Guests take their dishes from this tray, which a serving robot carries on a flat metal support. Origin at the middle of the support's rear edge.
- Support: 255 mm wide, reaching 178 mm forward.
- Four studs, 18 mm across, are bonded under the tray at 36 and 144 mm forward, 84 mm to each side. A catch, 18 × 20 mm, is bonded 92 to 110 mm to the right, 80 to 100 mm forward. All need a flat underside.
- Holds 5 kg, with room for a 230 mm plate beside two 80 mm glasses.
- Keeps in half a litre of spilled drink.
- The arms rise beside the support's rear corners, so the tray's bottom must end within 5 mm of the rear edge. At the front, stay within 320 mm; width up to 500 mm.
- Taken off and washed by hand daily.
- 60 a year.

A shallow dish with sloping sides suits vacuum forming, and at 60 a year a simple tool is enough. ABS sheet of 3.5 mm gives a wall of about 3 mm, washes easily and takes glue for the studs and catch.

The tray measures 404 × 292 mm and is 22 mm deep. Its flat floor is about 365 × 253 mm, so the plate and glasses stand side by side. Half a litre would cover that floor only 5 to 6 mm deep.

The sides slope 30° from upright, so the tray leaves its tool easily and the bottom stays clear of the arms. The floor meets the sides in a 4 mm radius, and the upright corners are rounded too, so a cloth reaches everywhere. A level 6 mm lip runs round the top and stiffens the edge, and the router trims it to size.

The model, in OpenSCAD:

```openscad
/* Tray. The origin is the middle of its underside, 129 mm forward of the support's rear edge; forward is -Y. */

$fn = 96;
eps = 0.01;

TRAY = [404, 292];
TRAY_CORNER = 22;
TRAY_LIP = 6;
TRAY_DEEP = 22;
TRAY_SLOPE = 30;
TRAY_T = 3;

module at_corners() {
    for (x = [-1, 1], y = [-1, 1])
        translate([x * (TRAY[0] / 2 - TRAY_CORNER), y * (TRAY[1] / 2 - TRAY_CORNER), 0])
            children();
}

// The tray's hollow, grown by so much and carried on above the rim by up.
module tray_dish(out, up = 0) {
    grow = out / cos(TRAY_SLOPE) - TRAY_LIP;
    r_top = TRAY_CORNER + grow;
    floor_z = TRAY_T - out;
    r_floor = r_top - (TRAY_DEEP - floor_z) * tan(TRAY_SLOPE);
    fillet = 4 + out;
    turn = 90 - TRAY_SLOPE;
    r_arc = r_floor - fillet * tan(turn / 2);
    steps = 16;

    hull()
        at_corners()
            rotate_extrude()
                polygon(concat(
                    [[0, floor_z]],
                    [for (i = [0 : steps])
                        let (a = -90 + turn * i / steps)
                        [r_arc + fillet * cos(a), floor_z + fillet * (1 + sin(a))]],
                    [[r_top + up * tan(TRAY_SLOPE), TRAY_DEEP + up],
                     [0, TRAY_DEEP + up]]
                ));
}

difference() {
    union() {
        translate([0, 0, TRAY_DEEP - TRAY_T])
            linear_extrude(TRAY_T)
                hull()
                    at_corners()
                        circle(TRAY_CORNER);
        tray_dish(TRAY_T);
    }
    tray_dish(0, eps);
}
```
